- Upright column of a candle holder: it is the candle's socket and the guide for a sliding piston. Heights are from its foot.
- Candles are 21 to 22.2 mm thick. The piston below them is 22.1 mm across.
- A 3.8 mm shank sticks out sideways from the slider. Its axis must travel from 33.9 to 67.1 mm height and stop at both ends. The piston's rim is 25 mm above that axis and must end level with the socket's mouth.
- The foot stands in a round well of 24.1 mm bore, about 5 mm deep, with a 0.8 mm radius in its corner.
- A dished lip of 0.8 mm sheet with a 23.3 mm hole sits centred on the top. A flame may burn down to it.
- Loads: 100 N from the shank on the upper stop; about 20 N of spring force on the bore.
- Visible, handled, and washed in hot water. We need 20,000 a year.

Drawn brass C260 tube, 24 x 0.8 mm, already has the right bore: 22.4 mm clears the thickest candle by 0.2 mm and the piston by 0.3 mm. It is sawn, turned at both ends and slotted.

The slot is 4 mm wide, 0.2 mm more than the shank, with end centres at 34 and 67 mm. Its round ends are the stops and come straight from the cutter. A 100 N shove bears on 3.8 x 0.8 mm, about 33 MPa.

The shoulder for the lip is at 91.5 mm. A spigot of 23.2 mm diameter rises 0.8 mm above it, the lip's thickness, so the mouth at 92.3 mm ends 0.2 mm above the raised piston. The spigot centres the lip and leaves 0.1 mm on diameter for silver braze.

A 0.6 mm chamfer at the foot clears the well's corner. Four ring grooves, only 0.2 mm deep, decorate the outside and leave 0.6 mm of wall.

The model, in CadQuery:

```python
"""Stem."""

import cadquery as cq

SHEET = 0.8  # the lip's thickness, and so the spigot's height
STEM_D, STEM_L = 24, 91.5  # length to the lip's shoulder
BORE = 22.4  # the drawn tube's own; socket for the standard 7/8 inch (22.2) taper candle
STEM_CHAMFER = 0.6  # clears the well's corner
SPIGOT_D = 23.2
SLOT_W, SLOT_FROM, SLOT_TO = 4, 34, 67  # centres of the slot's ends
GROOVE_W, GROOVE_DEPTH = 0.7, 0.2
GROOVES = (27.5, 32, 67, 71.5)

stem = (
    cq.Workplane("XY")
    .circle(STEM_D / 2)
    .extrude(STEM_L)
    .faces("<Z")
    .edges()
    .chamfer(STEM_CHAMFER)
    .faces(">Z")
    .workplane()
    .circle(SPIGOT_D / 2)
    .extrude(SHEET)
    .faces(">Z")
    .workplane()
    .hole(BORE)
)

for z in GROOVES:
    groove = (
        cq.Workplane("XY", origin=(0, 0, z - GROOVE_W / 2))
        .circle(STEM_D / 2 + GROOVE_DEPTH)
        .circle(STEM_D / 2 - GROOVE_DEPTH)
        .extrude(GROOVE_W)
    )
    stem = stem.cut(groove)

slot = (
    cq.Workplane("YZ", origin=(0, 0, (SLOT_FROM + SLOT_TO) / 2))
    .slot2D(SLOT_TO - SLOT_FROM + SLOT_W, SLOT_W, 90)
    .extrude(STEM_D)
)

result = stem.cut(slot)
```
